The compass in our pocket binocular needs a face that lets a user read a heading to within 5 degrees. It lies on the floor of a round cup, 30.4 mm across, with a central boss of 3.4 mm.

The white needle turns above it. Its underside is 3.2 mm above the cup's floor, and its tips reach 12.7 and 13.3 mm from the centre. Tilting and the earth's field together can drop a tip by 9 degrees, and it must not touch. The face is read through a lens in daylight, without lighting, and never moves once fitted. Markings must not wear or peel. Please plan for 200,000 a year.

Marks moulded into the face cannot peel, so the dial is an ABS disc with grooves 0.2 mm deep and 0.3 mm wide. Dark grey sets off the white needle.

There are 72 ticks, one every 5 degrees, so a reading to half a space is good to 2.5 degrees. They start at a radius of 12 mm, under the needle's tips, where 5 degrees is 1.05 mm. Three lengths tell the fives from the tens and alternate tens. Marks nearer the centre show the eight points, and a longer one shows north.

A tip that drops 9 degrees falls 13.3 x sin 9° = 2.1 mm, which leaves 1.1 mm for the dial. It is 1 mm thick. The disc is 30.2 mm across with a 3.6 mm hole. A 0.6 mm flat at south makes room for the gate's stub.

The model, in CadQuery:

```python
"""Dial."""

import cadquery as cq

CUP_BORE_R = 15.2
CUP_BOSS_D = 3.4
DIAL_FLAT = 0.6
DIAL_R = CUP_BORE_R - 0.1
DIAL_T, TICKS, TICK_R, TICK_W, TICK_DEPTH = 1, 72, 12, 0.3, 0.2

dial = (
    cq.Workplane("XY")
    .circle(DIAL_R)
    .circle(CUP_BOSS_D / 2 + 0.1)
    .extrude(DIAL_T)
    .moveTo(0, -DIAL_R)
    .rect(2 * DIAL_R, 2 * DIAL_FLAT)
    .cutThruAll()
)

# Fives, twenties, the tens between them, the eight points, the four cardinals, and north
for r, count, start, length in (
    (TICK_R, TICKS // 2, 5, 1),
    (TICK_R, TICKS // 4, 90, 1.5),
    (TICK_R, TICKS // 4, 100, CUP_BORE_R - TICK_R),
    (5, 8, 0, 1.8),
    (10.3, 4, 0, 1.2),
    (7.5, 1, 90, 3.5),
):
    ticks = (
        cq.Workplane("XY", origin=(0, 0, DIAL_T))
        .polarArray(r, start, 360, count)
        .rect(length, TICK_W, centered=(False, True))
        .extrude(-TICK_DEPTH)
    )
    dial = dial.cut(ticks)

result = dial
```
